This end shield joins a 7.5 kW motor to its gear unit and holds the drive-end bearing, in halls that are hosed down (IP55); 3,000 a year are needed. Measured from the gear unit's mounting face, which has a 180 mm H7 recess 5 mm deep and four M12 screws at 45 degrees to the vertical on a 215 mm circle, reaching 26 mm into the shield, a 45 x 62 x 8 shaft seal starts at 4 mm, a 45 x 85 x 19 ball bearing at 14 mm, and the motor frame at 67 mm, with a 264 mm H7 register 7 mm deep and four M12 screws at top, bottom and sides on a 292 mm circle. The shield alone carries the overhanging motor, for which allow 100 kg centred 280 mm behind the mounting face, and the reaction to 74 Nm; a spring presses the bearing toward the gear unit with 120 N.

Two registers, a bearing and a seal must share one axis, and the motor hangs from the front face. A ribbed cup die-cast in A380 gives the shape with thin walls; its seats are then turned.

- **Front:** the 180 mm spigot is 4 mm long, so the faces meet before it touches the recess floor. The M12 threads are 29 mm deep for screws that reach 26 mm. The motor's moment is 100 x 9.81 x 0.28 = 275 Nm. Taken by the upper two screws, 0.2 m above the flange's lower edge, it pulls each with about 0.7 kN.
- **Bearing:** its 85 mm seat ends at a shoulder 14 mm behind the face, which takes the spring's 120 N. Eight ribs, 3.7 mm thick at the root, tie the hub to the side wall.
- **Rear:** a 6 mm long spigot of 263.98 mm enters the frame. The four screw lugs are hollowed to sides of about 4 mm and a 6.5 mm floor, as solid lugs would freeze later than the 4.4 mm end wall.

The model, in FreeCAD:

```python
"""Flange shield."""

import math

import FreeCAD as App
import Part
from FreeCAD import Vector

PLAY = 0.02
MOUTH = 1
TAPERS = {"30211": (55, 100, 22.75, 21, 18), "30308": (40, 90, 25.25, 23, 20), "32207": (35, 72, 24.25, 23, 19), "30205": (25, 52, 16.25, 15, 13)}
BEARINGS = {**TAPERS, "6212": (60, 110, 22), "6209": (45, 85, 19), "6206": (30, 62, 16)}
BORES = {name: sizes[1] for name, sizes in BEARINGS.items()}  # every outer ring slides in; this shield's 85 seat is H6
FRONT_SEAL = (45, 62, 8)
THREADS = {5: (0.8, 5.5, 8), 6: (1, 6.6, 10), 8: (1.25, 9, 13), 12: (1.75, 13.5, 18), 16: (2, 17.5, 24)}
MOTOR_Y = 358
IEC_CIRCLE = 215
IEC_SPIGOT = 180
IEC_SPIGOT_H = 4
DIE_STOCK, DIE_DRAFT = 0.6, 1.5
FRAME_Y = 425
BARREL_R = 135
RING_R = 138
RING_L = 12
REGISTER_D, REGISTER_L = 264, 6
LUG_R = 146
LUG_W = 30
LUG_TIP = 158
LUG_FLOOR = 6.5
SHIELD_LUG_L = 23
BEARING_DEPTH = (14, 8)
COWL_D = 327

ORIGIN, X_AXIS, Z_AXIS = Vector(0, 0, 0), Vector(1, 0, 0), Vector(0, 0, 1)


def polar(radius, angle):
    return Vector(radius * math.cos(math.radians(angle)), radius * math.sin(math.radians(angle)), 0)


SHIELD_L = FRAME_Y - MOTOR_Y
IEC_ANGLES = [45, 135, 225, 315]
QUARTERS = [0, 90, 180, 270]


def section(profile, rounds=()):
    """A face in the XZ plane through (r, z) points; rounds are (index, radius), the last point stays sharp."""
    points = [Vector(r, 0, z) for r, z in profile]
    radii = dict(rounds)
    edges = []
    last = points[-1]
    for i, corner in enumerate(points):
        radius = radii.get(i, 0)
        if radius:
            before = (points[i - 1] - corner).normalize()
            after = (points[i + 1] - corner).normalize()
            half = before.getAngle(after) / 2
            start = corner + before * (radius / math.tan(half))
            end = corner + after * (radius / math.tan(half))
            middle = corner + (before + after).normalize() * (radius / math.sin(half) - radius)
            edges.append(Part.LineSegment(last, start).toShape())
            edges.append(Part.Arc(start, middle, end).toShape())
            last = end
        else:
            edges.append(Part.LineSegment(last, corner).toShape())
            last = corner
    return Part.Face(Part.Wire(edges))


def turned(profile, rounds=()):
    """A body of revolution about z through (r, z) points; rounds are (index, radius)."""
    return section(profile, rounds).revolve(ORIGIN, Z_AXIS, 360)


def drafted(length, width, radius, height, draft, edge=0):
    """A rounded rectangle raised with draft, its top edge rounded."""
    x, y = length / 2 - radius, width / 2 - radius  # the centres of the corners stay put as the walls lean in
    top = radius - height * math.tan(math.radians(draft))
    wall = section([(0, 0), (radius, 0), (top, height), (0, height)], [(2, edge)])
    pieces = []
    for angle, at, run in [(0, Vector(x, y, 0), 2 * y), (90, Vector(-x, y, 0), 2 * x),
                           (180, Vector(-x, -y, 0), 2 * y), (270, Vector(x, -y, 0), 2 * x)]:
        for piece in (wall.revolve(ORIGIN, Z_AXIS, 90), wall.extrude(Vector(0, -run, 0))):
            pieces.append(piece.rotated(ORIGIN, Z_AXIS, angle).translated(at))
    core = Part.makeBox(2 * x, 2 * y, height, Vector(-x, -y, 0))
    return core.multiFuse(pieces).removeSplitter()


def seat_profile(d, mouth, end):
    """A bore (r, z) from its chamfered mouth inward."""
    return [(d / 2 + MOUTH, mouth), (d / 2, mouth + math.copysign(MOUTH, end - mouth)), (d / 2, end)]


def tapped(d, thread, depth):
    """A blind tapped hole down from z = 0, with the drill's point."""
    core = (d - THREADS[d][0]) / 2
    return turned([(0, 0), (d / 2, 0), (d / 2, -thread), (core, -thread), (core, -depth), (0, -depth - 0.36 * core)])


LUG_HOLES = [polar(LUG_R, angle) for angle in QUARTERS]
OUTSIDE_R = COWL_D / 2 + 12


def lug_hollow(length):
    hollow = drafted(18.5, LUG_W - 8, 3, length - LUG_FLOOR, 2)
    return hollow.rotated(ORIGIN, X_AXIS, 180).translated(Vector(LUG_R - 1.3, 0, 0))


def lug_pins(length):
    """The cores of the lugs, down from their joint face at z = 0: a hollow, and the screw's hole in its floor"""
    hole = turned([(0, 1 - length + LUG_FLOOR), (7.1, 1 - length + LUG_FLOOR), (THREADS[12][1] / 2, -length), (0, -length)])
    pin = lug_hollow(length).fuse(hole.translated(Vector(LUG_R, 0, 0)))
    return [pin.rotated(ORIGIN, Z_AXIS, angle) for angle in QUARTERS]


FLANGE_SHIELD = (SHIELD_L, BORES["6209"], FRONT_SEAL[1], BEARING_DEPTH[0], BEARINGS["6209"][2] + MOUTH)
FLANGE_HOLES, FLANGE_TAP, SHIELD_WALL = [polar(IEC_CIRCLE / 2, angle) for angle in IEC_ANGLES], (12, 29, 34), 4.4


def flange_pins():
    pin = turned([(0, -DIE_STOCK), (4.7, -DIE_STOCK), (3.7, FLANGE_TAP[2] - 1), (0, FLANGE_TAP[2] - 1)])
    return [pin.translated(at) for at in FLANGE_HOLES]


def shield_casting(shield):
    """A ribbed cup with four lugs, open toward +z; z = 0 is its outer face."""
    length, bearing, seal, depth, seat = shield
    s, hub, r, end = DIE_STOCK, depth + seat, REGISTER_D / 2, length + REGISTER_L

    cup = turned([(seal / 2 - s, -s), (r - 1, -s), (BARREL_R, length - RING_L), (RING_R - 0.3, length - RING_L + 3), (RING_R, length + s), (r + s + 0.3, length + s),
                  (r + s, end), (r - 3, end), (r - 4.7, SHIELD_WALL), (bearing / 2 + 5, SHIELD_WALL), (bearing / 2 + 4, hub), (bearing / 2 - s, hub),
                  (bearing / 2 - s - 1, depth + s), (seal / 2 - s - 0.5, depth + s)], [(1, 5), (8, 2), (9, 2)])
    cup = cup.cut(turned([(seal / 2 + 3, -s), (bearing / 2 + 1.5, -s), (bearing / 2 - 1, depth - 6), (seal / 2 + 4, depth - 6)]))  # thins the hub's root

    # a scallop under each screw's head
    scallop = turned([(0, -s), (14.5, -s), (13.5, length - SHIELD_LUG_L), (0, length - SHIELD_LUG_L)])
    cup = cup.cut([scallop.translated(at) for at in LUG_HOLES])

    lug_l = LUG_TIP - r + 1
    lug = drafted(lug_l, LUG_W, 4, SHIELD_LUG_L + s, DIE_DRAFT, 1.5)
    lug = lug.rotated(ORIGIN, X_AXIS, 180).translated(Vector(LUG_TIP - lug_l / 2, 0, length + s))
    cup = cup.fuse([lug.rotated(ORIGIN, Z_AXIS, angle) for angle in QUARTERS]).removeSplitter()

    rib = drafted(r - bearing / 2 - 4, 3.8, 1.4, hub - SHIELD_WALL - 3, 1.5)
    rib = rib.translated(Vector((r + bearing / 2) / 2 - 0.5, 0, SHIELD_WALL - 1))
    cup = cup.fuse([rib.rotated(ORIGIN, Z_AXIS, 22.5 + 45 * i) for i in range(8)]).removeSplitter()

    cup = cup.cut([pin.translated(Vector(0, 0, length + s)) for pin in lug_pins(SHIELD_LUG_L + s)])

    spigot = turned([(IEC_SPIGOT / 2 - 5, 0), (IEC_SPIGOT / 2 - 4.5, -IEC_SPIGOT_H), (IEC_SPIGOT / 2 + s, -IEC_SPIGOT_H), (IEC_SPIGOT / 2 + 1, 0)])
    boss = turned([(0, 0), (11.5, 0), (10, FLANGE_TAP[2] + 6), (0, FLANGE_TAP[2] + 6)])
    cup = cup.fuse([spigot] + [boss.translated(at) for at in FLANGE_HOLES]).removeSplitter()
    return cup.cut(flange_pins())


def spigot_cut(d, face, tip):
    """What the lathe takes off round a spigot, which has a lead-in."""
    r, lead = d / 2, math.copysign(0.8, tip - face)
    return [(r, face), (OUTSIDE_R, face), (OUTSIDE_R, tip), (r - 0.8, tip), (r, tip - lead)]


def shield_cuts(shield):
    length, bearing, seal, depth, seat = shield
    bores = [(0, -DIE_STOCK), *seat_profile(seal, -DIE_STOCK, depth), *seat_profile(bearing, depth + seat, depth)[::-1], (0, depth + seat)]
    flange = spigot_cut(IEC_SPIGOT, 0, -IEC_SPIGOT_H)  # IEC FT215: spigot 180 j6, four M12 on 215
    return [bores, spigot_cut(REGISTER_D - PLAY, length, length + REGISTER_L), flange]


shield = FLANGE_SHIELD

part = shield_casting(shield)
for profile in shield_cuts(shield):
    part = part.cut(turned(profile))
tap = tapped(*FLANGE_TAP).rotated(ORIGIN, X_AXIS, 180)
part = part.cut([tap.translated(at) for at in FLANGE_HOLES])

result = part.removeSplitter()
Part.show(result)
```
